In a hydraulic robot's shoulder, a pair of rockers guides the pin that a cylinder pushes. Each rocker turns on a fixed 12 mm journal, 8.2 mm long between a shoulder and a washer, and holds the 10 mm end of the pin 70 mm away, where an end screw draws it against a shoulder. At one end of the travel a 34 mm round boss stands in the rocker's plane, its axis 27.5 mm from the journal along the line between the two centres and 13 mm to one side. Each rocker sees 3.2 kN of pull and 2.4 kN of push in daily reversing use, and 4.8 kN of pull in a stall. Eight a year, for indoor use.

A straight bar can't work: the boss has a radius of 17 mm and its axis is only 13 mm from the line of pull. The rocker therefore bows away to the other side, and its inner edge curls round the boss with a 20 mm radius.

The bow puts bending into the link. Beside the bend the section is 21.6 mm deep and its middle lies 14 mm off the line of pull. At 3.2 kN that gives about 72 MPa of bending and 19 of tension, 91 MPa in all. The worst place is a little further on, inside the bend: there the section is 22.8 mm deep, its middle lies 17 mm off the line, and the tight curve crowds the stress toward the inner edge. Reckoned as a curved bar, that edge sees about 104 MPa of bending and 17 of tension, some 120 MPa in all and 180 in a stall, which suits 7075-T6. It is milled from plate, so that the inner bend has a smooth, sound edge under reversing load.

The thickness is 8 mm, which leaves 0.2 mm of play on the journal. The pivot eye is 25 mm across and bored to 14 mm for a lined bush; the pin's eye is 22 mm with a close 10 mm hole.

CAD program (build123d, mm):

```python
"""Swing rocker."""

import math
from build123d import *

LEAD_IN = 0.3
BIG_PIN_D = 10
ROCKER_PIN_D = 12
CROSS_PIN_D = 14
JOURNAL_D, BUSH_WALL = 15, 1  # a journal elsewhere in the robot; the wall of a lined bush
BIG_BUSH_D, ROCKER_BUSH_D, CROSS_BUSH_D, JOINT_BUSH_D = (d + 2 * BUSH_WALL for d in (BIG_PIN_D, ROCKER_PIN_D, CROSS_PIN_D, JOURNAL_D))
PIVOT_EYE_R = 12.5
LINK_W = 15
ROCKER_T = 8
J1_ROCKER = 70
BIG_EYE_R = 11
ROCKER_WEB = [(-12, 3), (8, 46, 26), (77, 8), (65, -9), (24, 12, 20), (10, -6)]
X = Vector(1, 0, 0)


def on(point, outward, across=None):
    """A place on a face, its z pointing out of the metal."""
    return Plane(Vector(point), x_dir=across, z_dir=outward).location


HOLES = []  # the holes of the pieces built so far, for the programs that cut them: kind, mouth, diameter, depth, thread


def sink(places, profile):
    with Locations(*places):
        add(turned(profile), mode=Mode.SUBTRACT)


def note(kind, places, d, depth, thread=None):
    HOLES.extend((kind, place, d, depth, thread) for place in places)


def ream(places, d, depth):
    """A close hole that goes through, with a lead-in at both ends."""
    r = d / 2
    sink(places, [(0, 0), (r + LEAD_IN, 0), (r, -LEAD_IN), (r, LEAD_IN - depth), (r + LEAD_IN, -depth), (0, -depth)])
    note("ream", places, d, depth)


def turned(profile):
    """A solid of revolution about z from (radius, z) or (radius, z, fillet) corners."""
    with BuildPart(mode=Mode.PRIVATE) as solid:
        revolve(outline(profile, Plane.XZ), axis=Axis.Z)
    return solid.part


def outline(corners, plane=Plane.YZ):
    """A face from (u, v) or (u, v, radius) corners."""
    with BuildSketch(plane, mode=Mode.PRIVATE) as shape:
        Polygon(*[c[:2] for c in corners], align=None)
        for u, v, radius in (c for c in corners if len(c) == 3):
            fillet(shape.vertices().sort_by_distance((u, v, 0))[0], radius)
    return shape.sketch


def link_outline(length, eyes, bow=0, web=None):
    """A link from the origin to (length, 0), straight, bowed or with a web of its own, and an eye at each end."""
    with BuildSketch(Plane.YZ, mode=Mode.PRIVATE) as shape:
        if web:
            add(outline(web, Plane.XY))
        elif bow:
            with BuildLine():
                FilletPolyline((0, 0), (length / 2, bow), (length, 0), radius=60)
                offset(amount=LINK_W / 2)
            make_face()
        else:
            Rectangle(length, LINK_W, align=(Align.MIN, Align.CENTER))
        for end, radius in zip((0, length), eyes):
            with Locations((end, 0)):
                Circle(radius)
        necks = [v for v in shape.vertices() if any(abs(math.hypot(v.X - end, v.Y) - radius) < 1e-3 for end, radius in zip((0, length), eyes))]
        fillet([v for v in necks if len({e.geom_type == GeomType.CIRCLE and round(e.radius, 3) for e in shape.edges() if e.distance_to(v) < 1e-4}) == 2], 6)
    return shape.sketch


def along_x(x, points, outward=1):
    """Places on a face that looks along x, from (y, z) points."""
    return [on((x, y, z), X * outward) for y, z in points]


length = J1_ROCKER
thickness = ROCKER_T
holes = (ROCKER_BUSH_D, BIG_PIN_D)
eyes = (PIVOT_EYE_R, BIG_EYE_R)
web = ROCKER_WEB

with BuildPart() as link:
    extrude(link_outline(length, eyes, web=web), amount=thickness / 2, both=True)
    for y, d in zip((0, length), holes):
        ream(along_x(thickness / 2, [(y, 0)]), d, thickness)

result = link.part
```
